- Holds a satellite receiver and compass above an aircraft's electronics, and folds down for transport.
- Datum: the hinge pin at its foot, z up.
- Foot: a 2 mm pin across the mast at z = 0. A slot lets it swing by 95°, and a nut clamps it up to z = 12 mm. Foot, nut and seat are bored to suit any mast up to 5 mm thick.
- Top: the receiver's seat covers it from z = 114 mm and is pinned by 2 mm at z = 117, parallel to the foot's pin. The compass must keep its heading.
- Receiver and seat: about 40 g, centred at z = 129 mm.
- The rotors shake the frame at 33 to 41 Hz. It must not resonate there, nor disturb the compass.
- Rain. 200 a year.

Stiffness decides this piece. A 4 mm stainless rod, free over 102 mm with 40 g on top, rings at a little over 50 Hz, above the rotors' 41. In aluminium the same rod would ring near 31 Hz, and a 3 mm steel rod near 29, so both would resonate when the rotors slow a little for a descent. Type 303 is close to non-magnetic, so it suits a compass.

The rod is sawn from bar and its lower end turned to a ball of 2 mm radius about the hinge pin. It can then swing in its slot without a corner catching. The rod ends at z = 120, 3 mm above the upper pin.

Two parallel cross holes, 2.02 mm, take the pins at z = 0 and 117. They are drilled in one setting, because any angle between them would turn the compass.

The model, in FreeCAD:

```python
"""Mast."""

import FreeCAD as App
import Part
from FreeCAD import Vector

ARM_Z = 498
PLATE_T, PLATE_GAP = 2, 40
ROOF_Z = ARM_Z + PLATE_GAP / 2
TOP_Z = ROOF_Z + PLATE_T
MAST_D = 4
STEM_D = 10
MAST_PIN_D = 2
MAST_PIN_PLAY = 0.02
MAST_PIN_Z = 8
PUCK_Z = 650
PUCK_SEAT = (28, 2, 8, 8)
SEAT_PIN_Z = -5
MAST_L = PUCK_Z - PUCK_SEAT[1] - TOP_Z - MAST_PIN_Z  # from the hinge pin


def bore(shape, places, d, depth):
    """Round holes that start at each place and run along -x."""
    holes = [Part.makeCylinder(d / 2, depth, place, Vector(-1, 0, 0)) for place in places]
    return shape.cut(holes)


def across(z):
    """The start of a pin hole that runs along x."""
    return Vector(STEM_D, 0, z)


mast = Part.makeCylinder(MAST_D / 2, MAST_L)
foot = Part.makeSphere(MAST_D / 2, Vector(0, 0, 0), Vector(0, 0, 1), -90, 0, 360)
mast = mast.fuse(foot).removeSplitter()
mast = bore(mast, [across(0), across(MAST_L + PUCK_SEAT[1] + SEAT_PIN_Z)], MAST_PIN_D + MAST_PIN_PLAY, 2 * STEM_D)

result = mast
Part.show(result)
```
